Eight of these carry the tilting probe wedges of one scanner, two to a wedge; that makes 160 a year.

- The wedge is a plastic block between the two arms of an aluminium fork. It must tilt 10° each way about the two screws without binding.
- Fork arm: 8 mm thick, with an M6 thread right through.
- Gap between arm and wedge: 0.5 mm.
- Wedge: a plain blind hole, 5 mm in diameter and 4 mm deep, in line with the thread.
- Load: springs press the wedge onto the pipe with up to 19 N, shared by the two screws.
- The joint is always wet and gets no grease.
- Wedges wear out and are changed in the field, preferably without tools.

The thread and the pivot do different jobs, so the screw has both: M6 in the arm, then a plain tip that turns in the wedge. A thread running in plastic would chew out the hole.

The tip is 4.9 mm in diameter, 0.1 mm under its hole, so water works through and it doesn't bind. It ends 12 mm below the head: 8 mm of arm, 0.5 mm of gap and 3.5 mm in the wedge. The last 0.5 mm of the hole stays free, so the head seats on the arm before the tip can squeeze the wedge. Half of 19 N on 4.9 x 3.5 mm is 0.6 MPa, little for plastic.

It is turned from 303 bar, which machines well and stands constant water. The head, 10 mm across and 3 mm high, is knurled for wet fingers. A 1.5 mm relief under it lets the head seat flat.

The part in build123d (millimetres):

```python
"""Pivot screw. M6, with a knurled head and a plain tip."""

from build123d import *

FORK_ARM = 8
FORK_PLAY = 0.5
PIVOT_D = 5
PIVOT_DEPTH = 4


def turned(*outline):
    """A solid of revolution about z, from its (radius, z) outline."""
    with BuildPart() as solid:
        with BuildSketch(Plane.XZ):
            Polygon(*outline, align=None)
        revolve(axis=Axis.Z)
    return solid.part


PIVOT_HEAD, PIVOT_HEAD_H, PIVOT_NECK, PIVOT_RELIEF, PIVOT_TIP = 10, 3, 1.5, 4.6, FORK_ARM + FORK_PLAY + PIVOT_DEPTH - 0.5
PIVOT_OUTLINE = [(0, -PIVOT_TIP), (PIVOT_D / 2 - 0.45, -PIVOT_TIP), (PIVOT_D / 2 - 0.05, 0.4 - PIVOT_TIP), (PIVOT_D / 2 - 0.05, -FORK_ARM), (3, 0.55 - FORK_ARM), (3, -PIVOT_NECK), (PIVOT_RELIEF / 2, -PIVOT_NECK), (PIVOT_RELIEF / 2, 0),
                 (PIVOT_HEAD / 2, 0), (PIVOT_HEAD / 2, PIVOT_HEAD_H), (0, PIVOT_HEAD_H)]

with BuildPart() as screw:
    add(turned(*PIVOT_OUTLINE))

result = screw.part
```
